Datum: jar axis at the groove's mid-height; x to the rear, y sideways, z up. Sizes in mm.

- Grips a glass jar's neck and carries the clamp lever in front and the lid's hinge behind.
- Groove: root diameter 58.3 ±0.25, root radius 1, lips 62.6 across. The upper flank takes the pull.
- Lever: two 1.6 pins on the line x −36.1, z −1.9, pointing inward from legs 16 apart, ends 5 apart. They push up and outward with 40 N together, about 80 N in passing.
- Lid: two slotted loops of 1.8 wire at y ±11, hung at x 40.8, z −0.4, pulling up 30 N together. Pinching them inward must free them.
- A separate tie at x 32.2, inside 27.4 long and 2.4 high, slides on from behind and draws the rear together with 50 N.
- It must also be the clamp's spring.
- Dishwasher; 500,000 a year.

Gripping, pivoting, hinging and springing can all come from one piece of wire: 1.8 mm stainless 301 spring steel, formed from coil and tumbled. It passes the 2.4 mm tie and needs no coating.

The ring's inside diameter is 58.2 mm, 0.1 under the groove's nominal root, so the tie draws it tight on the glass. On the smallest groove, 58.05 mm, it can be up to 0.15 mm loose, but the lips still stand about 2.2 mm beyond it on each side and keep it on. It is open at the rear, where it spreads to go over the collar.

In front, each leg winds into an eye with a 2.6 mm bore. The eye covers the upper, outer side, where the pin pushes. It is wound inward with a pitch so that the wire clears its own leg, and a crossbar joins the two eyes.

The rear legs run 25.8 mm apart through the tie, then splay to 27.2 mm, which keeps the tie by the glass. They turn inward as hooks for the loops. The hooks' ends turn rearward at y 7.8 mm, so a loop leaves only when pinched past them.

The program draws the band as it sits under the shut clamp's load, with front legs and hooks 2° below level. Formed to that shape, it would yield to the load and the clamp would close with too little pull. The wire must be formed with the front legs 11° further down, the hooks 6° further down and the ring 8° more open, which also keeps the tie taut.

The part in CadQuery (millimetres):

```python
"""Neck band, as it sits loaded with the clamp shut; the wire is formed with further set."""

from math import cos, radians, sin, sqrt, tan

import cadquery as cq

BAND_WIRE = 1.8
BAND_BEND_R = 2.2
LEG_R = 3.0
EASY_R = 4.0
EYE_R, EYE_GAP = 2.2, 0.3
SIT = 2
EYE_SET_R = 14.0
REAR_SET_R = 16.0
NECK_BAND_R, NECK_BAND_Z = 30.0, 93.5
HOOK_ROOT_X, HOOK_LEG, HOOK_Y = 29.8, 11.0, 13.6
HOOK_END_Y, HOOK_END = 7.8, 3.0  # the hooks' ends turn back and keep the loops on
KEEPER_LEG = 2.4
WAIST_Y = 12.9  # the rear legs splay from here, so the tie stays by the glass
EYE_ROOT_X, EYE_LEG, EYE_Y, EYE_RISE, EYE_TAIL = -32.2, 3.8, 5.8, 65, 3.0


def way(angle):
    """Unit vector in the side view, counted from +x toward +z."""
    return cq.Vector(cos(radians(angle)), 0, sin(radians(angle)))


def at_y(point, y):
    return cq.Vector(point.x, y, point.z)


EYE = cq.Vector(EYE_ROOT_X, 0) + way(180 + SIT) * EYE_LEG + way(SIT - 90) * EYE_R
NECK = cq.Vector(0, 0, NECK_BAND_Z)
KEEPER, HINGE = (NECK + cq.Vector(HOOK_ROOT_X, 0) + way(-SIT) * leg for leg in (KEEPER_LEG, HOOK_LEG))


def bent_line(points, radii):
    """Edges of a polyline with a bend of its own radius at each inner point."""
    edges = []
    start = points[0]
    for corner, after, radius in zip(points[1:-1], points[2:], radii):
        back, ahead = (start - corner).normalized(), (after - corner).normalized()
        setback = radius / tan(back.getAngle(ahead) / 2)
        bend_start, bend_end = corner + back * setback, corner + ahead * setback
        edges.append(cq.Edge.makeLine(start, bend_start))
        edges.append(cq.Edge.makeTangentArc(bend_start, back * -1, bend_end))
        start = bend_end
    edges.append(cq.Edge.makeLine(start, points[-1]))
    return edges


def half_ring(radius, front_y, rear_y):
    """One side of a band, eased into a front and a rear leg; gives its edges and the points where these legs start."""
    centres = [cq.Vector(side * sqrt((radius + LEG_R) ** 2 - (y + LEG_R) ** 2), y + LEG_R)
               for side, y in ((-1, front_y), (1, rear_y))]
    on_ring = [centre.normalized() * radius for centre in centres]
    on_leg = [centre - cq.Vector(0, LEG_R) for centre in centres]
    edges = [
        cq.Edge.makeTangentArc(on_leg[1], cq.Vector(-1, 0), on_ring[1]),
        cq.Edge.makeThreePointArc(on_ring[1], cq.Vector(0, radius), on_ring[0]),
        cq.Edge.makeTangentArc(on_leg[0], cq.Vector(1, 0), on_ring[0]),
    ]
    return edges, on_leg


def eye(centre, start, turn, wire):
    """An eye wound from the angle start toward the middle plane; both its legs leave square to its axis."""
    angles = [turn * k / 16 for k in range(17)]
    points = [centre + way(start + a) * EYE_R - cq.Vector(0, (wire + EYE_GAP) * a / 360) for a in angles]
    return cq.Edge.makeSpline(points, tangents=[way(start + 90), way(start + turn + 90)], scale=False)


def both_sides(half):
    return cq.Wire.assembleEdges([*half, *(edge.mirror("XZ") for edge in reversed(half))])


def neck_band_path():
    """Cranked hook, rear leg, half ring, front leg, pivot eye and crossbar, on each side."""
    waist, hook = KEEPER - NECK, HINGE - NECK
    ring, (front, rear) = half_ring(NECK_BAND_R, EYE_Y, WAIST_Y)
    rear_leg = bent_line(
        [at_y(hook + way(-SIT) * HOOK_END, HOOK_END_Y), at_y(hook, HOOK_END_Y), at_y(hook, HOOK_Y),
         at_y(waist, WAIST_Y), cq.Vector(HOOK_ROOT_X, WAIST_Y), rear],
        [BAND_BEND_R, BAND_BEND_R, EASY_R, REAR_SET_R],
    )
    coil = eye(at_y(EYE, EYE_Y), 90 + SIT, 180 + EYE_RISE - SIT, BAND_WIRE)
    front_leg = bent_line([front, cq.Vector(EYE_ROOT_X, EYE_Y), coil.startPoint()], [EYE_SET_R])
    corner = coil.endPoint() + way(EYE_RISE) * EYE_TAIL
    crossbar = bent_line([coil.endPoint(), corner, at_y(corner, 0)], [BAND_BEND_R])
    return both_sides([*rear_leg, *ring, *front_leg, coil, *crossbar])


path = neck_band_path()
diameter = BAND_WIRE

result = (
    cq.Workplane(cq.Plane(origin=path.startPoint(), normal=path.tangentAt(0)))
    .circle(diameter / 2)
    .sweep(cq.Workplane(obj=path), transition="transformed", clean=False)
)
```
